All supplies to a robot arm enter through one removable plate at the back of its base. Please lay it out; we build 300 a year.

The base has a flat face 136 high, which narrows from 159 wide at the foot to 152 at the top, with a 124 x 88 window with 10 mm corners and M4 threads on 138 x 102, all on one centre. Everything behind the plate must pass that window.

It carries a power socket (44.5 shell, 51 square flange, M3 screws on 39.7 square), a signal socket (28 shell, 38 flange, M3 on 29), a G1/8 air fitting with a 14 mm hexagon and lock nut, and an M5 earth screw. Behind its flange, each socket's body is 1 mm slimmer than its shell. Inside go a 56 x 36 circuit board with holes on 48 x 28, raised 7 mm, and a 56 x 17.5 battery holder with M3 ears 26 apart. The earth screw must bond to the metal. Expect plugs to be pulled by hand, and foam dust.

The plate is flat, conductive and full of holes, which suits laser-cut DC01 sheet, zinc plated so that the earth connection stays bare metal. At 3 mm it takes six turns of an M3 thread, so the sockets and battery holder need no loose nuts inside the base.

It measures 152 x 116 with 6 mm corners. Sockets, air and earth fill the lower half, and the board and battery lie above them. The socket flanges clear each other by 5.5 mm. Behind the plate, the board's edge passes the power socket's body by about 2 mm, and everything fits the window.

Four 4.2 mm holes take pressed-in standoffs for the board, so its screws don't show outside. The air hole is threaded as well, but 3 mm gives only about three turns of G1/8, so the lock nut carries the pull of the hose.

CAD program (CadQuery, mm):

```python
"""Connector plate, centred on the window. Its back lies on the base's face at z = 0; +z points outward and +y down."""

import cadquery as cq

AIR_THREAD = 9.73  # G1/8
PANEL, PANEL_SCREWS = (152, 116, 3), (138, 102)
SOCKET_SIZES = [(44.5, 51, 39.7), (28, 38, 29)]  # power (MIL-C-5015, size 28) and signal: shell, flange, screw pitch
SOCKET_AT, INLET_AT, EARTH_AT = [(-36, 20), (14, 20)], (50, 12), (52, 37)
BOARD_HOLES = (48, 28)
BOARD_AT = (-30, -22)
BATTERY_AT = (31, -20)
BATTERY_EARS = 26
CLEARANCE = {3: 3.4, 4: 4.5, 5: 5.5, 6: 6.6, 8: 9, 10: 11, 12: 13.5, 16: 18}


def grid(du, dv):
    return [(i * du / 2, j * dv / 2) for j in (-1, 1) for i in (-1, 1)]


SOCKET_SCREWS = [(x + u, y + v) for (x, y), (*_, pitch) in zip(SOCKET_AT, SOCKET_SIZES) for u, v in grid(pitch, pitch)]
STANDOFFS = [(BOARD_AT[0] + u, BOARD_AT[1] + v) for u, v in grid(*BOARD_HOLES)]
BATTERY_SCREWS = [(BATTERY_AT[0], BATTERY_AT[1] + way * BATTERY_EARS / 2) for way in (-1, 1)]
STANDOFF_D = 4.2

plate = (
    cq.Workplane("XY")
    .box(*PANEL, centered=(True, True, False))
    .edges("|Z")
    .fillet(6)
    .faces(">Z")
    .workplane(origin=(0, 0, 0))
    .pushPoints(grid(*PANEL_SCREWS))
    .hole(CLEARANCE[4])
    .pushPoints([EARTH_AT])
    .hole(CLEARANCE[5])
)
for place, (shell, *_) in zip(SOCKET_AT, SOCKET_SIZES):
    plate = plate.pushPoints([place]).hole(shell)

# Threads at their major diameter
plate = (
    plate.pushPoints(STANDOFFS)
    .hole(STANDOFF_D)
    .pushPoints(SOCKET_SCREWS + BATTERY_SCREWS)
    .hole(3)
    .pushPoints([INLET_AT])
    .hole(AIR_THREAD)
)

result = plate
```
